Between the body and the turning head of a waiter robot a plain neck should hide the shaft and its flange, 48 mm across. Heights are from the top of the body. The body's front half ends there in a half-round collar, 73.6 mm outside and 10 mm high, which can hold the neck. The rear half is taken off for service and must slide in underneath, so the neck can't be fixed to it. The head has a 94 mm hole in its chin, 45 mm up, and its inner floor is 55 mm up. It turns 60° each way and mustn't rub. A cloth scarf is tied round the neck; there is no other load. Build rate: 120 robots a year, with one neck each.

Nothing here asks for more than a piece of tube. ABS tube of 80 mm outside and 74 mm inside slips over the 73.6 mm collar with 0.2 mm all round for glue, and it is bonded to the front half only. The rear half then slides in below it.

The length is chosen between two limits. Shorter than 45 mm, the tube would leave a gap under the chin; at 55 mm it would touch the head's floor. At 51 mm it reaches 6 mm into the head and stays 4 mm below the floor. In the 94 mm hole it has 7 mm of air all round, so the head turns freely even if the tube is bonded slightly askew.

Sawing to length and painting are all the work, with no tool to pay for.

The model, in CadQuery:

```python
"""Neck sleeve."""

import cadquery as cq

WALL = 3
TORSO_TOP = 1199
NECK_D = 80
NECK_TOP = 1250
inner = NECK_D - 2 * WALL
outer = NECK_D
t = NECK_TOP - TORSO_TOP

result = cq.Workplane("XY").circle(outer / 2).circle(inner / 2).extrude(t)
```
